Please design the deck that closes the low front of the left end carriage and carries the operator's console.

It lies between two upright side plates 154 mm apart, to which it is welded. Measure from the front face of the upright plate at its rear. That plate is 8 mm thick and stands on the deck. The carriage's front end is 343 mm ahead of the datum.

The console's post, a tube of 76 mm outside and 68 inside, is welded on the centreline 285 mm ahead. Cables rise through it, in a rubber grommet for a 40 mm hole. An operator may push the console with 200 N, 600 mm above the deck.

Below the deck are two lock nuts, 189 mm ahead of the datum, one 51 mm right of centre and one 21 mm left. They are M12, 18 mm across flats, and their socket, 26 mm in outside diameter, must reach them from above; 32 mm blanking plugs are stocked. Sixty a year.

The push on the console governs: 200 N x 600 mm = 120 N m at the foot of the post. Across a 76 mm tube that is a couple of about 1.6 kN. If each force bends a strip as wide as the tube, held at both welded edges, 8 mm plate sees roughly 40 MPa. I take 8 mm S235, laser cut, with no bends.

The deck is 154 wide and 351 long. It starts flush with the carriage's front end and runs 8 mm past the datum, so that the upright plate stands on it over its full thickness.

The 40 mm cable hole sits inside the post's bore and leaves the ring under the weld whole. Two 32 mm holes over the lock nuts pass the socket and take the stocked plugs, which keep dust out. The right one leaves 10 mm of plate to the edge. All holes are cut with the outline, and the deck is painted after welding.

The part in OpenSCAD (millimetres):

```openscad
// Console deck.

$fn = 96;

SIDES = [-1, 1];
RAIL_X = 1585;
RAIL_HEAD = 40;
LEG_X = 1600;
LEG_W = 170;
LEG_T = 8;
LEG_IN = LEG_W - 2 * LEG_T;
LEG_FRONT = -343;
U_MID = LEG_X - RAIL_X;
DUCT_HOLE = 40;
ROLLER_D = 32;
ROLLER_Y = -190;
ROLLER_THROW = 0.6;
ROLLER_ACCESS = 32;
ROLLER_U = (RAIL_HEAD + ROLLER_D) / 2;
COLUMN_Y = -285;
eps = 0.01;

// Holes through a plate that lies on z = 0.
module through(d, points, thickness) {
    for (p = points)
        translate([p[0], p[1], -eps])
            cylinder(d = d, h = thickness + 2 * eps);
}

// A rectangle between two x and two y.
module panel(x, y) {
    translate([x[0], y[0]])
        square([x[1] - x[0], y[1] - y[0]]);
}

function around(size) = [-size / 2, size / 2];

function access_holes() = [for (p = roller_holes(ROLLER_Y)) [U_MID - p[0], p[1]]];

function roller_holes(y) = [for (s = SIDES) [s * ROLLER_U, y + ROLLER_THROW]];

difference() {
    linear_extrude(LEG_T)
        panel(around(LEG_IN), [LEG_FRONT, LEG_T]);
    through(DUCT_HOLE, [[0, COLUMN_Y]], LEG_T);
    through(ROLLER_ACCESS, access_holes(), LEG_T);
}
```
